A toy car's front knuckle is a box of two level plates, 27 mm apart and 3 mm thick, with uprights that run along the car. Little yet stops the level plates from sliding sideways over each other. That is your part's job.

It stands across the car, 12 mm behind the axle. Measured outward from the kingpin's centre line, the kingpin upright fills −1.5 to 1.5 mm, and the wheel's bearing upright 14.3 to 17.3 mm, with its rear edge at 12 mm. A 23 mm disc turns on the axle just inside that upright. The level plates have wood for slots between 5 and 16 mm.

The wheel can push up with 30 N, 28 mm outside the kingpin. It's assembled by hand without glue, 4,000 a year.

The upward push makes a moment of 30 × 28 = 840 N mm. Across the 27 mm between the level plates, that is a sideways shear of about 31 N. The bearing and kingpin uprights are thin in that direction, so the web takes it edge-on.

I make it a plain rectangle of laser-cut 3 mm plywood, 27 mm high and 13.3 mm wide. It runs from 4 mm to 17.3 mm, flush with the outer face of the bearing upright, whose rear edge it backs. Standing 12 mm behind the axle, it clears the turning disc by 0.5 mm.

A 7 mm wide tab at each end passes through a level plate and grips in its slot. The shear on a tab is 31/(7 × 3) = 1.5 N/mm², which is low for plywood.

The model, in FreeCAD:

```python
"""Knuckle web."""

import FreeCAD as App
import Part
from FreeCAD import Vector

PLY = 3                     # sanded sheets, sorted to 0.1 either way; each batch is measured, and its slots are set on a test comb
LEAD = 0.5                  # lead-in on tabs
KNUCKLE_HALF_H = 13.5
BEARING_Y = 14.3
WEB_Y, WEB_TAB = 4, (7, 14)


def tab(span, level, length=PLY):
    """Corners of a tab that points down from the edge at level."""
    a, b = sorted(span)
    tip = level - length
    return [(a, level), (a, tip + LEAD), (a + LEAD, tip), (b - LEAD, tip), (b, tip + LEAD), (b, level)]


# lower edge from left to right, then the same edge mirrored on top
lower = [(WEB_Y, -KNUCKLE_HALF_H), *tab(WEB_TAB, -KNUCKLE_HALF_H), (BEARING_Y + PLY, -KNUCKLE_HALF_H)]
upper = [(x, -y) for x, y in reversed(lower)]
points = [Vector(x, y, 0) for x, y in lower + upper]

outline = Part.makePolygon(points + [points[0]])
result = Part.Face(outline).extrude(Vector(0, 0, PLY))
Part.show(result)
```
